The left foot of a 2.1 kg walking robot needs a sole, 20,000 a year. Positions are (outboard, ahead) of the ankle. Above it lies a metal plate with its underside 8.5 mm over the table, with 2.2 mm holes at (−15, ±7) and (33.5, ±7), and 4 mm screw heads, 1.6 mm high, under it at (4, ±11) and (20.5, ±11). A cover, 82 × 119 mm and centred at (20.5, 12), stands on the sole and is screwed from below at (0, 48), (40, 48), (2, −35) and (38, −35). A 1 mm grip sheet is stuck underneath. With the legs parallel the other ankle is 70 mm away, so the inner edge must stay under 35 mm. The whole robot stands on this one foot at times, and a pupil may twist it with 1.8 N m about the fore-and-aft axis.

Height is given: 8.5 mm less the grip sheet leaves 7.5 mm. Solid plastic that thick would sink and warp, so the sole is a moulded ABS tray, open below, with a 2 mm top. Four ribs each way, 1.4 mm thick, run down to the rim's level and give the grip sheet a flat bed.

The outline, 83 × 125 mm, carries the cover. It reaches only 21 mm inboard, which leaves 28 mm between two such feet.

Four bosses take thread-forming screws through the plate. A twist of 1.8 N m over the 48.5 mm between the rows pulls with 37 N, about 19 N on each of two screws. Holes of 5 mm clear the heads under the plate, so that it lies flat. The cover's screws pass through 2.2 mm holes, with their heads up inside the tray.

The model, in CadQuery:

```python
"""Left sole. From the ankle, x points outboard and y back, so what lies ahead has a negative y; z = 0 is the sole's underside, 1 mm above the table."""

import math
import cadquery as cq

ANKLE_Z = 20
SERVO_SIDE = 10
SIDE_HOLES = [(x, z) for x in (4, 20.5) for z in (-11, 11)]
SHEET = 1.5
CLEAR_M2 = 2.2
WALL, DRAFT, PIN_DRAFT = 2, 1, 0.6
POST_D = 4
PILOT = 1.6
SOLE = [(-1, -57, 20), (40, -55, 22), (40, 26, 22), (-1, 28, 20)]
PAD_T, SOLE_TOP = 1, ANKLE_Z - SERVO_SIDE - SHEET
DOME_SCREWS = [(0, -48), (40, -48), (2, 35), (38, 35)]
FOOT_SCREWS = [(-15, -7), (-15, 7), (33.5, -7), (33.5, 7)]


def tan(degrees):
    return math.tan(math.radians(degrees))


def belt(circles, inset=0.0, z=0.0):
    """The outline of a belt that runs round the circles, at height z."""
    normals = []
    for (ax, ay, p), (bx, by, q) in zip(circles, circles[1:] + circles[:1]):
        dx, dy = bx - ax, by - ay
        normals.append(math.atan2(dy, dx) - math.acos((p - q) / math.hypot(dx, dy)))
    outline = cq.Workplane("XY", origin=(0, 0, z))
    for k, (x, y, r) in enumerate(circles):
        came, leaves = normals[k - 1], normals[k]
        turn = (leaves - came) % math.tau
        start, middle, end = [
            (x + (r - inset) * math.cos(t), y + (r - inset) * math.sin(t))
            for t in (came, came + turn / 2, leaves)
        ]
        outline = outline.lineTo(*start) if k else outline.moveTo(*start)
        outline = outline.threePointArc(middle, end)
    return outline.close()


def pod(circles, height, edge, inset=0.0):
    """A drafted body with rounded edges, under a flat top. With an inset: the room inside, which runs past the parting."""
    base = -1 if inset else 0
    return (
        belt(circles, inset + base * tan(DRAFT), base)
        .extrude(height - inset - base, taper=DRAFT)
        .faces(">Z")
        .edges()
        .fillet(max(edge - inset, 0.6))
    )


def rib(plane, at, height, width=1.4):
    """A long rib across the plane, which narrows toward z = 0."""
    top = width / 2
    foot = top - height * tan(PIN_DRAFT)
    return (
        cq.Workplane(plane)
        .polyline([(at - foot, 0), (at + foot, 0), (at + top, height), (at - top, height)])
        .close()
        .extrude(100, both=True)
    )


def pins(spots, d, z0, z1):
    """Straight pins of diameter d from z0 to z1."""
    return cq.Workplane("XY", origin=(0, 0, z0)).pushPoints(spots).circle(d / 2).extrude(z1 - z0)


def posts(spots, d, z0, z1):
    """Posts of diameter d at z0, which widen toward z1."""
    length = z1 - z0
    post = cq.Solid.makeCone(d / 2, d / 2 + length * tan(PIN_DRAFT), length)
    return cq.Workplane("XY", origin=(0, 0, z0)).pushPoints(spots).eachpoint(lambda loc: post.moved(loc))


SOLE_T = SOLE_TOP - PAD_T
SOLE_RIBS_X, SOLE_RIBS_Y = (-7, 12, 27, 46), (-58, -38, -19, 19)


def make_left_sole():
    sole = pod(SOLE, SOLE_T, 0.8).cut(pod(SOLE, SOLE_T, 0.8, WALL))
    inside = belt(SOLE, WALL / 2).extrude(SOLE_T)
    ribs = [rib("XZ", x, SOLE_T - 1) for x in SOLE_RIBS_X] + [rib("YZ", y, SOLE_T - 1) for y in SOLE_RIBS_Y]
    for r in ribs:
        sole = sole.union(r.intersect(inside))
    return (
        sole.union(posts(FOOT_SCREWS, POST_D, 0.8, SOLE_T - 1))
        .cut(pins(FOOT_SCREWS, PILOT, 0, SOLE_T + 1))
        .cut(pins(DOME_SCREWS, CLEAR_M2, 0, SOLE_T + 1))
        .cut(pins(SIDE_HOLES, 5, 4, SOLE_T + 1))
    )


result = make_left_sole()
```
